The upper housing of a steering servo, which also mounts it in the car. Sizes in mm; z = 0 is the rim on the gear deck, x from the centre.

- Deck: 59.1 x 29, spigot 1.8 high, 55.5 x 25.4, its corners notched to 6.1 from the outer faces for the cover's posts. Round it a rubber seal, centred 1.3 in from the outer faces, stands 0.26 proud for the rim to press on.
- Shaft at x 15.3: bearing 10 x 19 x 5 from z 11.6, 660 N sideways; above it a 9.8 land sealed by a 1 mm O-ring. The arm sweeps above z 20.5.
- Bushes at x -13.8 and -0.8, faces down at z 11.5: shank 4.54 x 2, flange 0.4. A pin reaches z 14.1.
- Wheels: 24.6 across at x 15.3, z 2.8 to 8.2; 21.1 at -0.8, up to z 11.2; 21.7 at -13.8, up to z 2.7.
- Four 2.5 thread-forming screws at ±25.95, ±10.9, tips at z 11.2.
- Car plate: opening 60 x 30, no higher than z 10; screws on 68.6 x 18 in rubber bushes, neck 5, flange 7.2.
- Splashes; 20,000 a year.

Three bearing seats must line up with the deck's, so one core of the mould forms them and the register together. Glass-filled nylon is stiff enough, and the seats need no machining.

Walls and roof are 1.6 mm. The roof lies at z 16, but the bearing's top is at 16.6, so a teardrop boss rises to 17.6 over it. A ring on top of it closes over the O-ring, which sits in an 11.45 mm bore: a gap of 0.83 mm for a 1 mm cord, 17% squeeze. The bearing's seat is 0.08 mm tight. Ribs 1.2 mm thick tie the three bosses to each other and to the walls, to spread the 660 N.

The tabs are 3.7 mm thick with two low ribs, and span 76 mm. Their 4.8 mm holes grip the bushes' necks and open outward through 3.4 mm slots. Corner posts have 2.1 mm pilots for the 2.5 mm screws, after a 3 mm lead-in.

The part in CadQuery (millimetres):

```python
"""Top cover. The origin lies on the rim that seats on the deck; all seats are moulded to size."""

import math
import cadquery as cq

LENGTH, WIDTH, HEIGHT, CORNER_R = 59.1, 29, 54.9, 1.2
COVER_Z = 36
ROOF_Z = 52
DRAFT = 0.75
SCREW_INSET = 3.6
SCREW_L = 45
SCREW_HOLE = 2.7
SCREW_PILOT = 2.1
SCREWS = [(i * (LENGTH / 2 - SCREW_INSET), j * (WIDTH / 2 - SCREW_INSET)) for i in (-1, 1) for j in (-1, 1)]
POST = 6.1  # corner posts, from the outer faces
RELIEF_H = 2.2
TAB_Z, TAB_T, TAB_SPAN, TAB_W = 41.4, 3.7, 76, 28
MOUNT_X, MOUNT_Y, MOUNT_D, MOUNT_SLOT = 68.6, 18, 4.8, 3.4  # 1/6 scale servo bay, 60 x 30 opening
TAB_RIB_PITCH, TAB_RIB_W, TAB_RIB_H = 6, 1.2, 1
KNEE_X, KNEE_R, EAVE_Z, BEVEL_RUN, BEVEL_DROP, COVER_DRAFT, EDGE_R = -16, 12, 48, 2.2, 1.7, 1.5, 0.5
CROWN_Z = 53.6  # top of the label hump and of the teardrop
HUMP_FRONT, HUMP_BACK, HUMP_FRONT_W, HUMP_BACK_W, HUMP_FRONT_R, HUMP_BACK_R, HUMP_DRAFT = -24.3, -6.5, 18, 24.2, 2.8, 1, 14
DROP_FOOT, DROP_TOP, DROP_TANGENT = (11.7, -3.3, 12), (11, -1.3, 9.8), 124  # radius, x and width of the neck's end
RING_D, RING_EDGE_R, SHAFT_HOLE = 18.4, 1.1, 10.2
COVER_WALL, ROOF_T, LIP_T, LEAD_IN, RIB_T, PILOT_POINT = 1.6, 1.6, 0.9, 3, 1.2, 0.7
MESH_1 = (0.4, 11, 54)
MESH_4 = (0.7, 12, 34)
OUT_X = 15.3
MID_X = OUT_X - MESH_4[0] * (MESH_4[1] + MESH_4[2]) / 2
END_X = MID_X - MESH_1[0] * (MESH_1[1] + MESH_1[2]) / 2
BEARING_PRESS = 0.08
EDGE, CHAMFER = 0.15, 0.3  # broken edge; lead-in
FLOAT, GEAR_GAP = 0.3, 0.4  # end play of each gear and of the output; room between wheels that overlap
FIRST_Z, FIRST_WHEEL_T, SECOND_WHEEL_T, THIRD_FACE, THIRD_WHEEL_T = 34.7, 1.2, 2.4, 5.5, 2.6
SECOND_Z = FIRST_Z + FIRST_WHEEL_T + GEAR_GAP
THIRD_Z = SECOND_Z + SECOND_WHEEL_T + GEAR_GAP
GEAR_TOP = THIRD_Z + THIRD_FACE + THIRD_WHEEL_T
BUSH_D = 4.5
BUSH_FLANGE_T = 0.4
BUSH_BOSS_D = 7.5
BUSH_Z = GEAR_TOP + FLOAT
BOSS_Z = BUSH_Z + BUSH_FLANGE_T
UPPER_BEARING = (10, 19, 5)
RING_RELIEF = 0.2
UPPER_Z = GEAR_TOP + GEAR_GAP
SHAFT_RING_SEAT = 11.45


def polar(r, angle, x=0):
    return cq.Vector(x + r * math.cos(math.radians(angle)), r * math.sin(math.radians(angle)), 0)


def level(shape, z):
    return shape.moved(cq.Location((0, 0, z)))


def outline():
    return cq.Sketch().rect(LENGTH, WIDTH).vertices().fillet(CORNER_R).reset()


def room(inset, post, r, post_r):
    """The plan inside a wall, with a post left in each corner."""
    x, y = LENGTH / 2 - post + 0.01, WIDTH / 2 - post + 0.01
    return (
        cq.Sketch()
        .rect(LENGTH - 2 * inset, WIDTH - 2 * post)
        .rect(LENGTH - 2 * post, WIDTH - 2 * inset)
        .clean()
        .reset()
        .vertices(cq.selectors.BoxSelector((-x, -y, -1), (x, y, 1)))
        .fillet(post_r)
        .reset()
        .vertices(">X or <X or >Y or <Y")
        .fillet(r)
        .reset()
    )


def turned(points, x=0, y=0, z=0):
    """A half section in radius and height, revolved about an upright axis."""
    return cq.Workplane("XZ", origin=(x, y, z)).polyline(points).close().revolve(360, (0, 0), (0, 1))


def ring_wall(bore, outside):
    """Of a ball bearing's rings."""
    return (outside - bore) / 7


def bearing_seat(bore, outside, width, depth):
    """Half section of a moulded seat, from its mouth at 0: a lead-in, the press, a shoulder for the outer ring only."""
    r, shoulder = (outside - BEARING_PRESS) / 2, outside / 2 - ring_wall(bore, outside)
    return [(0, 0), (r + CHAMFER, 0), (r, CHAMFER), (r, depth), (shoulder, depth), (shoulder - RING_RELIEF, depth + RING_RELIEF)]


def bush_seat(depth):
    """Half section of the core pin of a bush's seat, from its mouth at 0 upward."""
    r = BUSH_D / 2
    return [(0, 0), (r + EDGE, 0), (r, EDGE), (r, depth), (0, depth)]


def roof(inset=0):
    """The cover's side view: flat on top, blending into a slope at the motor end, bevelled at the shaft end."""
    slope, end = (ROOF_Z - EAVE_Z) / (KNEE_X + LENGTH / 2), LENGTH / 2 + 1
    top = ROOF_Z - inset - COVER_Z
    bevel_x = LENGTH / 2 - BEVEL_RUN - 0.4 * inset
    knee_x = KNEE_X + 0.15 * inset
    side = (
        cq.Sketch()
        .polygon([(-end, -1), (end, -1), (end, top - (end - bevel_x) * BEVEL_DROP / BEVEL_RUN), (bevel_x, top),
                  (knee_x, top), (-end, top - slope * (end + knee_x)), (-end, -1)])
        .vertices(cq.selectors.NearestToPointSelector((knee_x, top, 0)))
        .fillet(KNEE_R - inset)
        .reset()
    )
    return cq.Workplane("XZ", origin=(0, WIDTH, 0)).placeSketch(side).extrude(2 * WIDTH)


def hump(grow):
    """The label hump's plan, grown from its top outline."""
    front, back = HUMP_FRONT - grow, HUMP_BACK + grow
    front_y, back_y = HUMP_FRONT_W / 2 + grow, HUMP_BACK_W / 2 + grow
    return (
        cq.Sketch()
        .polygon([(front, -front_y), (back, -back_y), (back, back_y), (front, front_y), (front, -front_y)])
        .vertices("<X")
        .fillet(max(HUMP_FRONT_R + grow, 1))
        .reset()
        .vertices(">X")
        .fillet(max(HUMP_BACK_R + grow, 1))
        .reset()
    )


def teardrop(r, neck_x, neck_w):
    start, end = polar(r, -DROP_TANGENT, OUT_X), polar(r, DROP_TANGENT, OUT_X)
    neck_1, neck_2 = cq.Vector(neck_x, -neck_w / 2, 0), cq.Vector(neck_x, neck_w / 2, 0)
    return cq.Wire.assembleEdges([
        cq.Edge.makeThreePointArc(start, polar(r, 0, OUT_X), end),
        cq.Edge.makeTangentArc(end, polar(1, DROP_TANGENT + 90), neck_2),
        cq.Edge.makeLine(neck_2, neck_1),
        cq.Edge.makeTangentArc(start, polar(1, -DROP_TANGENT - 90), neck_1),
    ])


def screw_pilot(depth):
    """Half section of a pointed core pin, 1 deeper at least than the screw goes."""
    r = SCREW_PILOT / 2
    return [(0, 0), (r, 0), (r, LEAD_IN), (r - 0.1, depth - PILOT_POINT), (r - 0.1 - PILOT_POINT, depth), (0, depth)]


tab, top, crown, boss = TAB_Z - COVER_Z, ROOF_Z - COVER_Z, CROWN_Z - COVER_Z, BOSS_Z - COVER_Z
eave, post_r = EAVE_Z - COVER_Z, POST - SCREW_INSET

lean = top * math.tan(math.radians(DRAFT))
hollow = (
    cq.Workplane()
    .placeSketch(
        room(COVER_WALL, POST, 1.6, post_r),
        level(room(COVER_WALL + lean, POST + lean, 1.6 - lean, post_r + lean), top),
    )
    .loft(ruled=True)
    .intersect(roof(ROOF_T))
    .union(
        cq.Workplane(origin=(0, 0, eave - 2))
        .placeSketch(hump(-ROOF_T + 0.4))
        .extrude(crown - ROOF_T - eave + 2, taper=2)
    )
)
for x, d in ((END_X, BUSH_BOSS_D), (MID_X, BUSH_BOSS_D), (OUT_X, UPPER_BEARING[1] + 2 * COVER_WALL)):
    hollow = hollow.cut(cq.Workplane(origin=(x, 0, boss)).circle(d / 2).extrude(crown - boss, taper=-1))
# ribs that tie the bosses to each other and to the walls
for x, length, width in (
    ((END_X + LENGTH / 2) / 2, LENGTH / 2 - END_X, RIB_T),
    (END_X, RIB_T, WIDTH),
    (MID_X, RIB_T, WIDTH),
    (OUT_X, RIB_T, WIDTH),
):
    hollow = hollow.cut(
        cq.Workplane(origin=(x, 0, boss + 0.3)).rect(length, width).extrude(crown - boss, taper=-DRAFT)
    )

tab_ribs = (
    cq.Workplane(origin=(0, 0, tab + TAB_T))
    .rarray(1, TAB_RIB_PITCH, 1, 2)
    .slot2D(MOUNT_X + 0.4, TAB_RIB_W)
    .extrude(TAB_RIB_H, taper=5)
    .edges(">Z")
    .fillet(0.4)
)
tab_plane = cq.Workplane(origin=(0, 0, tab))
tabs = (
    cq.Workplane(origin=(0, 0, tab))
    .placeSketch(cq.Sketch().rect(TAB_SPAN, TAB_W).vertices().fillet(0.5).reset())
    .extrude(TAB_T, taper=1)
    .union(tab_ribs)
    .cut(
        cq.Workplane(origin=(0, 0, tab))
        .rarray(MOUNT_X, MOUNT_Y, 2, 2)
        .circle(MOUNT_D / 2)
        .extrude(TAB_T, taper=-DRAFT)
    )
    .cut(
        cq.Workplane(origin=(0, 0, tab))
        .rarray(TAB_SPAN, MOUNT_Y, 2, 2)
        .rect(TAB_SPAN - MOUNT_X, MOUNT_SLOT)
        .extrude(TAB_T, taper=-DRAFT)
    )
)

skirt = (
    cq.Workplane(origin=(0, 0, tab))
    .placeSketch(outline())
    .extrude(-tab, taper=DRAFT)
    .edges("<Z")
    .chamfer(0.25)
)
label = (
    cq.Workplane()
    .placeSketch(
        level(hump((crown - eave) * math.tan(math.radians(HUMP_DRAFT))), eave),
        level(hump(0), crown),
    )
    .loft(ruled=True)
    .edges(">Z")
    .fillet(EDGE_R)
)
drop = cq.Solid.makeLoft([level(teardrop(*DROP_FOOT), top), level(teardrop(*DROP_TOP), crown)], True)
ring = (
    cq.Workplane(origin=(OUT_X, 0, crown))
    .circle(RING_D / 2)
    .extrude(HEIGHT - CROWN_Z)
    .edges(">Z")
    .fillet(RING_EDGE_R)
)
cover = (
    cq.Workplane(origin=(0, 0, tab))
    .placeSketch(outline())
    .extrude(top - tab + 1, taper=COVER_DRAFT)
    .intersect(roof())
    .edges()
    .filter(lambda e: e.BoundingBox().zmin > tab + 1)
    .fillet(EDGE_R)
    .union(skirt)
    .union(tabs)
    .union(label)
    .union(cq.Workplane(obj=drop))
    .union(ring)
    .cut(hollow)
)

seat = [(r, boss + depth) for r, depth in bearing_seat(*UPPER_BEARING, UPPER_Z + UPPER_BEARING[2] - BOSS_Z)]
gland_r, gland, hole_r, lip = SHAFT_RING_SEAT / 2, seat[-1][1], SHAFT_HOLE / 2, HEIGHT - LIP_T - COVER_Z
cover = cover.cut(
    turned([*seat, (gland_r + EDGE, gland), (gland_r, gland + EDGE), (gland_r, lip), (hole_r, lip),
            (hole_r, lip + LIP_T - 0.2), (hole_r + 0.2, lip + LIP_T), (0, lip + LIP_T)], OUT_X)
)
for x, outside in ((END_X, crown), (MID_X, top)):  # bush seats, cored up to the roof
    cover = cover.cut(turned(bush_seat(outside - ROOF_T - boss), x, 0, boss))
for x, y in SCREWS:  # stepped pilot holes
    depth = (ROOF_Z - ROOF_T if x > 0 else RELIEF_H + SCREW_L + 1) - COVER_Z
    cover = cover.cut(cq.Workplane(origin=(x, y, 0)).circle(SCREW_HOLE / 2).extrude(LEAD_IN, taper=1))
    cover = cover.cut(turned(screw_pilot(depth), x, y))

result = cover
```
